The left bay of an equipment cabinet needs a front wall that shuts off a welding source below a shelf and a hand-held controller above it. Datum is the corner where the cabinet's base meets the inner face of its left wall; sizes are to the right and up.

Below the shelf, whose top is 315 mm up, the bay is 200 mm wide. Above it the bay reaches to 359 mm, where a neighbouring unit begins 4 mm further on, and up to the roof's underside at 716 mm. On the left a hinged hood bulges out by 25 mm from 315 to 496 mm, returns to the datum line at 518 mm, and slopes in by 40 mm above 676 mm.

The upper space must breathe through at least 20 cm², with no gap that admits a finger. Sixty a year.

Nothing heavy hangs on this wall, so it is a flat sheet of 2 mm DC01. Base, shelf and roof all meet it and are welded to it, which stiffens it without folds of its own.

- **Outline:** it follows the bay and the hood's profile, 384 mm wide and 716 mm high. The laser cuts the hood's slopes and the step over the shelf as cheaply as straight edges, and one sheet serves both levels.
- **Air:** fourteen upright slots of 4 × 50 mm give 28 cm². They lie above the shelf, from 421 to 471 mm up, and 4 mm is too narrow for a finger.
- **Spacing:** at 11 mm pitch, 7 mm of metal stays between slots, and the first starts 15 mm from the edge.

The sheet is powder-coated together with the welded cabinet.

CAD program (build123d, mm):

```python
"""Bulkhead. y runs to the right and z up; the brief's datum lies at y = -600, z = 582."""

import math
from functools import cache
from build123d import *

SHEET = 2
CABINET_HALF = 602
PLINTH_Z = (541, 582)
SHELF_Z = 893
CABINET_TOP = 1300
CONSOLE_HALF = 400
HOOD_LINE = [(-519, 1300), (-558, 1300), (-600, 1258), (-600, 1100), (-625, 1078), (-625, 897)]
BULKHEAD_X = 1700
CONTROLLER = (320, 474, 400)
ADD = Mode.ADD
CUT = Mode.SUBTRACT


def grid(us, vs):
    return [(u, v) for u in us for v in vs]


def row(start, pitch, count):
    return [start + pitch * k for k in range(count)]


def shape(points):
    """A sketch from its corners (u, v) or (u, v, radius)."""
    edges, ends = [], []
    for before, here, after in zip([points[-1], *points], points, [*points[1:], points[0]]):
        p = Vector(*here[:2])
        if len(here) > 2 and here[2]:
            a, b = (Vector(*before[:2]) - p).normalized(), (Vector(*after[:2]) - p).normalized()
            half = math.radians(a.get_angle(b)) / 2
            ends.append((p + a * (here[2] / math.tan(half)), p + (a + b).normalized() * (here[2] / math.sin(half) - here[2]), p + b * (here[2] / math.tan(half))))
        else:
            ends.append((p,))
    for here, after in zip(ends, [*ends[1:], ends[0]]):
        if len(here) == 3:
            edges.append(Edge.make_three_point_arc(*here))
        if (after[0] - here[-1]).length > 1e-6:
            edges.append(Edge.make_line(here[-1], after[0]))
    return Face(Wire(edges))


def rect(u0, u1, v0, v1, r=0):
    return shape([(u0, v0, r), (u1, v0, r), (u1, v1, r), (u0, v1, r)])


def slot(centre, length, width, angle=0, round_ends=True):
    return Pos(*centre) * Rot(0, 0, angle) * rect(-length / 2, length / 2, -width / 2, width / 2, width / 2 if round_ends else 0)


def raise_on(plane, sketches, a, b, mode=ADD):
    """Extrudes sketches between two heights over a plane."""
    sketches = sketches if isinstance(sketches, list) else [sketches]
    add([Solid.extrude(plane.offset(a) * s, plane.z_dir * (b - a)) for s in sketches], mode=mode, clean=mode == ADD)


def front(sketches, x0, x1, mode=ADD):
    """Extrudes sketches in (y, z) from x0 to x1."""
    raise_on(Plane.YZ, sketches, x0, x1, mode)


def vents(plane, us, vs, length, width, angle=0, round_ends=False):
    """Cuts a grid of slots through a sheet that lies in a plane."""
    raise_on(plane, [slot(p, length, width, angle, round_ends) for p in grid(us, vs)], -4.5, 4.5, CUT)


PLINTH, SHELF = PLINTH_Z[1], SHELF_Z + 4


@cache
def make_bulkhead():
    inner, top = -CONTROLLER[1] / 2 - 4, CABINET_TOP - SHEET
    with BuildPart() as part:
        front(shape([(-CONSOLE_HALF, PLINTH), (SHEET - CABINET_HALF, PLINTH), (SHEET - CABINET_HALF, SHELF), *HOOD_LINE[:1:-1], (HOOD_LINE[1][0] - 2, top), (inner, top), (inner, SHELF), (-CONSOLE_HALF, SHELF)]), BULKHEAD_X - SHEET, BULKHEAD_X)
        vents(Plane.YZ.offset(BULKHEAD_X), row(-608, 11, 14), [1028], 50, 4, 90)
    return part.part


result = make_bulkhead()
```
